The last piece of a welding robot joins its wrist gearbox to the gun and lets the gun's conduit in from the side. Datum: the gearbox face, z towards the tool.
- Gearbox: 122 mm face, spigot 39.9 × 5 mm, seven M10 threads on a 68 mm circle and a 10 mm dowel in the eighth place, on +x.
- Tool face at z = 150: ISO 9409-1-160, eleven M12, a 12 mm dowel hole at −120°, a 100 mm centring bore, 200 mm outside.
- A 76 mm conduit enters from −x at z = 74, through a liner 90 mm outside, from x = −67 to 15, pinned by an M8 set screw.
- The conduit ends in a fitting at x = 58 with two M6 screws at y = ±58.
- A hose bracket sits on the −y side, with two M6 screws 44 mm apart.
- A gauge pin, which shows the axis's zero, needs an 8 mm hole 10 mm deep in the lower disc's rim, at −120° and z = 11.
- Load: 200 kg, 300 mm ahead of the tool face; torque peaks at 1.7 kN m.
- 500 a year.

Two discs have to be held apart with a 90 mm tunnel between them. Milled from solid, about half the metal would become chips, so it is cast in ductile iron with cores, then turned at both ends and milled.

The discs are 26 and 28 mm thick; the tool's threads need 18. Two side walls join them, at least 27 mm thick at the tunnel's height. The load bends them with 1,962 N × 0.376 m = 740 N m, under 7 MPa.

A 92 mm opening runs from the centring bore down to the lower disc. The gearbox screws go in through it, with their heads sunk 9 mm into the disc's floor. The sides are cast flat for the inlet, the conduit's fitting and the hose bracket. The liner's seat is bored to 90 mm, while the rest of the tunnel stays as cast at 84.

The part in build123d (millimetres):

```python
"""Hollow flange."""

import math
from collections import namedtuple
from build123d import *

Bolts = namedtuple("Bolts", "spots size grip length dowels sunk", defaults=((), 0))
Motor = namedtuple("Motor", "flange corner plate body length pilot shaft reach bolts key draw stator rotor windows tail")  # draw: the screw in its shaft's end; windows: their diameter and circle; tail: what stands under its cover
Reducer = namedtuple("Reducer", "outside flange body back front carrier face spigot case_bolts carrier_bolts motor motor_at")


def polar(radius, angle):
    return radius * math.cos(math.radians(angle)), radius * math.sin(math.radians(angle))


def circle_of(count, diameter, first=None):
    """Evenly spaced places; they straddle the x axis unless the first one's angle is given."""
    return tuple(polar(diameter / 2, (180 / count if first is None else first) + 360 * k / count) for k in range(count))


STOCK = 3
LEAD_IN = 1
PITCH = {3: 0.5, 4: 0.7, 5: 0.8, 6: 1, 8: 1.25, 10: 1.5, 12: 1.75, 16: 2}
CLEARANCE = {3: 3.4, 4: 4.5, 5: 5.5, 6: 6.6, 8: 9, 10: 11, 12: 13.5, 16: 17.5}
HEAD = {3: 5.5, 4: 7, 5: 8.5, 6: 10, 8: 13, 10: 16, 12: 18, 16: 24}  # ISO 4762
DOWEL_D, DOWEL_LONG, ZERO_PIN = 10, 24, 8
DOWEL_SLIDE, DOWEL_PLAY = 0.5, 0.03  # each way along its slot, and across it
TOOL_MOTOR = Motor(100, 14, 12, 90, 185, 80, 16, 35, Bolts(circle_of(4, 115), 6, 12, 20), None, Bolts(((0, 0),), 5, 28, 40), 82, 58, (8, 36), 0)
REDUCER_6 = Reducer(184, 18, 146, 20, 54, 122, 60, 40, Bolts(circle_of(12, 166), 8, 18, 30),
                    Bolts(circle_of(8, 68, 0)[1:], 10, 17, 35, [(34, 0)], 9), TOOL_MOTOR, 38)
CARRIER_PILOT = 5
FLANGE_LONG, FLANGE_D, FLANGE_DISCS, TOOL_CIRCLE, TOOL_BORE = 150, 200, (26, 28), 160, 100
PASSAGE_D, PASSAGE_Z, PASSAGE_ANGLE, PASSAGE_MOUTH = 90, 74, 30, 55
OUTLET_FLAT = 58  # carries the fitting that holds the conduit's end
HOSE_BRACKET_BOLTS = Bolts(((-22, 0), (22, 0)), 6, 4, 12)
FLANGE_FLAT = 86
INSERT_SCREW_AT = (-14, -41)  # the tip of the screw that pins the wear insert
CONDUIT_END_BOLTS = Bolts(((0, -58), (0, 58)), 6, 8, 16)
X, Y, Z = Vector(1, 0, 0), Vector(0, 1, 0), Vector(0, 0, 1)


def on(origin, normal, across=None):
    """A work plane; its x is the piece's X, or Y where it looks along X."""
    return Plane(origin, (Y if abs(normal.X) > 0.99 else X) if across is None else across, normal)


def flipped(plane):
    return Plane(plane.origin, plane.x_dir, -plane.z_dir)


def moved(plane, x=0, y=0, z=0, turn=0):
    along, across = polar(1, turn)
    return Plane(plane.from_local_coords((x, y, z)), plane.x_dir * along + plane.y_dir * across, plane.z_dir)


def within(outer, plane):
    """A plane of a piece, as it lies once the piece is placed."""
    return Plane(outer.location * plane.location)


def outline(corners):
    """A polygon through (x, y), or (x, y, radius) where the corner is rounded."""
    points, ends, edges = [Vector(c[0], c[1]) for c in corners], [], []
    for k, (corner, p) in enumerate(zip(corners, points)):
        a, b = (points[k - 1] - p).normalized(), (points[(k + 1) % len(points)] - p).normalized()
        if len(corner) > 2:
            half, r = math.acos(a.dot(b)) / 2, corner[2]
            ends.append((p + a * (r / math.tan(half)), p + (a + b).normalized() * (r / math.sin(half) - r), p + b * (r / math.tan(half))))
        else:
            ends.append((p,))
    for here, there in zip(ends, ends[1:] + ends[:1]):
        if len(here) > 1:
            edges.append(Edge.make_three_point_arc(*here))
        if (here[-1] - there[0]).length > 1e-6:
            edges.append(Edge.make_line(here[-1], there[0]))
    return Face(Wire(edges))


def oblong(x0, x1, y0, y1, radius=0):
    return outline([(x, y, radius) if radius else (x, y) for x, y in ((x0, y0), (x1, y0), (x1, y1), (x0, y1))])


def belt(circles, grow=0):
    """The outline that a belt takes round circles (x, y, radius), listed anticlockwise."""
    pairs = list(zip(circles, [*circles[1:], circles[0]]))
    leave = [math.degrees(math.atan2(b[1] - a[1], b[0] - a[0]) - math.acos((a[2] - b[2]) / math.dist(a[:2], b[:2]))) for a, b in pairs]
    rim = lambda c, angle: Vector(c[0], c[1]) + Vector(*polar(c[2] + grow, angle))
    edges = []
    for k, (a, b) in enumerate(pairs):
        wrap = (leave[k] - leave[k - 1]) % 360
        edges.append(Edge.make_three_point_arc(*(rim(a, leave[k - 1] + wrap * f) for f in (0, 0.5, 1))))
        edges.append(Edge.make_line(rim(a, leave[k]), rim(b, leave[k])))
    return Face(Wire(edges))


def pad(sketch, start, end, plane=Plane.XY, mode=Mode.ADD):
    return extrude(plane.offset(start) * sketch, end - start, dir=plane.z_dir, mode=mode)


def turn(profile, plane=Plane.XY, mode=Mode.ADD):
    """Revolves (radius, z) or (radius, z, fillet) about the plane's normal."""
    return revolve(Plane(plane.origin, plane.x_dir, -plane.y_dir) * outline(profile), Axis(plane.origin, plane.z_dir), mode=mode)


def rod(d, start, end, plane=Plane.XY, mode=Mode.ADD, bore=0):
    return turn([(bore / 2, start), (d / 2, start), (d / 2, end), (bore / 2, end)], plane, mode)


Seat = namedtuple("Seat", "name plane d depth above inner lead fit", defaults=(0, STOCK + 1, 0, 0, False))  # a round face, bore or spigot
Land = namedtuple("Land", "name plane circles depth above fit", defaults=(0, STOCK + 1, False))  # a flat or pocket inside a belt outline
Holes = namedtuple("Holes", "name plane spots d depth kind through pitch above", defaults=("drill", False, None, 0))  # drill, flat, tap, ream or bore


def drilled(holes):
    """Diameter and depth of the drill that goes before a tap or reamer."""
    if holes.kind == "tap":
        pitch = holes.pitch or PITCH[holes.d]
        return round(holes.d - pitch + 0.01, 1), holes.depth + 3 * pitch
    return (holes.d - (0.2 if holes.d <= 13 else 0.5), holes.depth + 1) if holes.kind in ("ream", "bore") else (holes.d, holes.depth)


def removed(cut):
    """The solids that one machined feature takes away."""
    spun = lambda profile: Solid.revolve(Plane.XZ * outline(profile), 360, Axis.Z)
    if isinstance(cut, Land):
        return [Solid.extrude(cut.plane.offset(-cut.depth) * belt(cut.circles), cut.plane.z_dir * (cut.depth + cut.above))]
    r = cut.d / 2
    if isinstance(cut, Seat):
        i, c = cut.inner / 2, cut.lead
        outer = [(r, -c), (r + c, 0), (r + c, cut.above)] if c and not i else [(r, cut.above)]
        inner = [(i - c, cut.above), (i - c, 0), (i, -c)] if c and i else [(i, cut.above)]
        return [cut.plane * spun([(i, -cut.depth), (r, -cut.depth), *outer, *inner])]
    core, deep = drilled(cut)
    point = 0 if cut.kind == "flat" or core > 25 else core / 2 / math.tan(math.radians(59))
    full = cut.depth if cut.kind == "tap" else deep
    pilot = dict.fromkeys([(r, -full), (core / 2, -full), (core / 2, -deep)])
    hole = spun([(0, cut.above), (r, cut.above), *pilot, (0, -deep - point)])
    return [moved(cut.plane, *spot) * hole for spot in cut.spots]


def machine(cuts):
    if cuts:
        add([solid for cut in cuts for solid in removed(cut)], mode=Mode.SUBTRACT, clean=False)


def tapped(name, bolts, plane, through=0, slotted=False):
    """Threads and dowel holes or slots in the piece under the joint face."""
    holes = [Holes(f"{name} threads", plane, bolts.spots, bolts.size, through or bolts.length - bolts.grip + 2 * PITCH[bolts.size], "tap", bool(through))]
    if slotted:
        return holes + dowel_slots(name, plane, bolts.dowels)
    return holes + [Holes(f"{name} dowel", plane, bolts.dowels, DOWEL_D, DOWEL_LONG / 2, "ream")] * bool(bolts.dowels)


def cleared(name, bolts, plane, slotted=False):
    """Screw holes, counterbores and dowel holes or slots in the piece over the joint face."""
    holes = [Holes(f"{name} screw holes", plane.offset(bolts.grip), bolts.spots, CLEARANCE[bolts.size], bolts.grip, through=True)]
    if bolts.sunk:
        holes.insert(0, Holes(f"{name} counterbores", plane.offset(bolts.grip + bolts.sunk), bolts.spots, HEAD[bolts.size] + (2 if bolts.size > 6 else 1), bolts.sunk, "flat", above=STOCK))
    under, spots = flipped(plane), [(x, -y) for x, y in bolts.dowels]
    if slotted:
        return holes + dowel_slots(name, under, spots)
    return holes + [Holes(f"{name} dowel", under, spots, DOWEL_D, DOWEL_LONG / 2 + 1, "ream")] * bool(bolts.dowels)


def dowel_slots(name, plane, spots):
    """Where a pilot or another dowel centres a piece, a dowel sets only its angle, and stands in a slot that points at that centre."""
    ends = [(way * DOWEL_SLIDE, 0, (DOWEL_D + DOWEL_PLAY) / 2) for way in (1, -1)]
    return [Land(f"{name} dowel slot", moved(plane, x, y, turn=math.degrees(math.atan2(y, x))), ends, DOWEL_LONG / 2 + 1, fit=True) for x, y in spots]


def bore(name, plane, d, depth):
    return Seat(name, plane, d, depth, lead=LEAD_IN, fit=True)


def zero_hole(plane, depth=10, through=False):
    """One of the two seats, a pair across each joint, whose gauge pins line up when the axis stands at zero."""
    return Holes("zero hole", plane, [(0, 0)], ZERO_PIN, depth, "ream", through, above=1)


UNDERSIDE = flipped(Plane.XY)
TOOL_FACE = Plane.XY.offset(FLANGE_LONG)
PASSAGE, OUTLET = on((-PASSAGE_MOUTH, 0, PASSAGE_Z), -X), on((OUTLET_FLAT, 0, PASSAGE_Z), X, Z)
HOSE_BRACKET_FACE = Plane((0, -FLANGE_FLAT, PASSAGE_Z), Z, -Y)
INSERT_SCREW = on((*INSERT_SCREW_AT, PASSAGE_Z), -Y)
TOOL_HOLES = circle_of(12, TOOL_CIRCLE, -90 - PASSAGE_ANGLE)


def hollow_flange_outside():
    low, high, r = FLANGE_DISCS[0], FLANGE_LONG - FLANGE_DISCS[1], FLANGE_D / 2
    with BuildPart() as flange:
        turn([(0, -STOCK), (r - 3, -STOCK), (r - 3, low - 4), (r - 7, low), (r - 7, high - 4), (r + STOCK, high), (r + STOCK, FLANGE_LONG + STOCK), (0, FLANGE_LONG + STOCK)])
        pad(oblong(-150, -PASSAGE_MOUTH - STOCK, low, high, 12), -120, 120, Plane.XZ, Mode.SUBTRACT)  # the hose's inlet
        pad(oblong(OUTLET_FLAT, 150, low, high, 4), -120, 120, Plane.XZ, Mode.SUBTRACT)
        pad(oblong(-44, 44, -60, 60), 0, 20, HOSE_BRACKET_FACE, Mode.SUBTRACT)
    return flange.part


def hollow_flange_inside():
    with BuildPart() as room:
        rod(PASSAGE_D - 2 * STOCK, -170, 10, PASSAGE)
        rod(TOOL_BORE - 8, FLANGE_DISCS[0], FLANGE_LONG + 20)
        rod(24, -20, 40)
    return room.part


HOLLOW_FLANGE_CUTS = [
    Seat("wrist face", UNDERSIDE, FLANGE_D),
    bore("reducer pilot", UNDERSIDE, REDUCER_6.spigot, CARRIER_PILOT + 1),
    Seat("tool face", TOOL_FACE, FLANGE_D + 12),
    Seat("tool disc rim", TOOL_FACE, FLANGE_D + 44, FLANGE_DISCS[1] + 2, inner=FLANGE_D, lead=LEAD_IN, fit=True),
    bore("centring bore", TOOL_FACE, TOOL_BORE, 10),
    Holes("tool threads", TOOL_FACE, TOOL_HOLES[1:], 12, 18, "tap"),
    Holes("tool dowel hole", TOOL_FACE, TOOL_HOLES[:1], 12, 15, "ream"),
    *cleared("reducer", REDUCER_6.carrier_bolts, Plane.XY),
    Seat("insert seat", PASSAGE, PASSAGE_D, 70, above=14, fit=True),
    *tapped("hose bracket", HOSE_BRACKET_BOLTS, HOSE_BRACKET_FACE),
    *tapped("conduit end", CONDUIT_END_BOLTS, OUTLET),
    Holes("insert screw way", INSERT_SCREW.offset(FLANGE_FLAT + INSERT_SCREW_AT[1]), [(0, 0)], CLEARANCE[8], 25),
    Holes("insert screw thread", INSERT_SCREW.offset(20), [(0, 0)], 8, 17, "tap", True),
    zero_hole(within(moved(Plane.XY, turn=-PASSAGE_ANGLE), on((0, 3 - FLANGE_D / 2, 11), -Y))),
]
blank = hollow_flange_outside() - hollow_flange_inside()
cuts = HOLLOW_FLANGE_CUTS

with BuildPart() as piece:
    add(blank)
    machine(cuts)

result = piece.part
```
